This post frames the left front of a 600 mm high kitchen drawer unit, filling the 25 mm between the drawer opening and the unit's outer face, and reaching 45 mm back from the front to a side panel whose front edge has a full-height groove, 8 wide and 8.5 deep, centred 14 mm out from the inner face. Six rails enter the inner face with tenons 15 long, 21.5 wide (front to back) and 7.8 mm thick, centred 26.5 mm behind the front and 12.5, 211.5, 338.5, 465.5, 552.4 and 588.9 mm above the foot; facings on the rails meet the post with 2.5 mm chamfers. One tenon can bring down 350 N, the kitchen air is at times damp, and 2,000 are needed a year.

Six glued joints suit pine, sawn from planed stock with the grain upright. The mortises are routed, so they have round ends: 28 × 8 mm overall lets the square corners of a 21.5 × 7.8 mm tenon just fit. They are 15.5 mm deep, which leaves 0.5 mm beyond the tenon for glue and 9.5 mm of wood to the outer face. Above the top mortise 7.1 mm remains, and below the lowest 8.5 mm.

The 350 N bears on 21.5 × 15 mm, which is 1.1 MPa.

A tongue 7.8 mm thick and 8 mm long runs the full height of the rear face. It lines the post up with the side panel and stops 0.5 mm short of the groove's floor, so the shoulders close. Both front edges have a 2.5 mm chamfer; the inner one makes a V with each facing, which hides small differences in level.

The part in OpenSCAD (millimetres):

```openscad
// Left upright. Origin: foot of the inner face, at the front. hand is 1 on the right, -1 on the left.

$fn = 96;

HEIGHT = 600;
WALL = 25;  // uprights and sides, flush inside so that the walls guide the drawers
BEVEL = 2.5;  // on uprights and facings; they meet in a V joint
FRAME_D = 45;  // depth of the uprights
FACING_T = 8;  // depth of the facings on the rails
RAIL_D = FRAME_D - FACING_T;
RAIL_H = 25;
THIN_H = 15;
FIT = 0.2;  // room for glue
JOINT = 8;  // width of grooves and mortises
MORTISE_L = 28;
TENON_L = 15;
TENON_T = JOINT - FIT;
RELIEF = 0.5;  // beyond each tenon, tongue, facing and sheet edge
TONGUE_X = 14;  // middle of the upright's tongue, from the inner face
TONGUE_L = 8;
BOARD_T = 20;
BOARD_PLAY = 1.5;
BOARD_Z = HEIGHT - THIN_H - BOARD_PLAY - BOARD_T;
DEEP_H = 182;  // heights of the drawer fronts
MIDDLE_H = 110;
TOP_H = 85;
STACK = [DEEP_H, MIDDLE_H, MIDDLE_H, TOP_H];  // from the floor up
FRONT_GAP = 17;
TRACK_Z = [for (i = 0, z = RAIL_H; i < len(STACK); z = z + STACK[i] + FRONT_GAP, i = i + 1) z];
THIN_Z = [BOARD_Z - THIN_H, HEIGHT - THIN_H];
RAIL_LEVELS = [for (z = TRACK_Z) z - RAIL_H / 2];  // the middles of tenons and tongues
THIN_LEVELS = [for (z = THIN_Z) z + TENON_T / 2];
LEVELS = concat(RAIL_LEVELS, THIN_LEVELS);
RAIL_Y = FACING_T + RAIL_D / 2;
hand = -1;
eps = 0.01;

module slot(length, width) {
    hull()
        for (side = [-1, 1])
            translate([side * (length - width) / 2, 0])
                circle(d = width);
}

module tongue() {
    translate([TONGUE_X - TENON_T / 2, FRAME_D - eps])
        square([TENON_T, TONGUE_L + eps]);
}

module mortises() {
    for (z = LEVELS)
        translate([-eps, RAIL_Y, z])
            rotate([90, 0, 90])
                linear_extrude(TENON_L + RELIEF + eps)
                    slot(MORTISE_L, JOINT);
}

module upright() {
    difference() {
        linear_extrude(HEIGHT) {
            polygon([
                [BEVEL, 0],
                [WALL - BEVEL, 0],
                [WALL, BEVEL],
                [WALL, FRAME_D],
                [0, FRAME_D],
                [0, BEVEL]
            ]);
            tongue();
        }
        mortises();
    }
}

mirror([hand > 0 ? 0 : 1, 0, 0])
    upright();
```
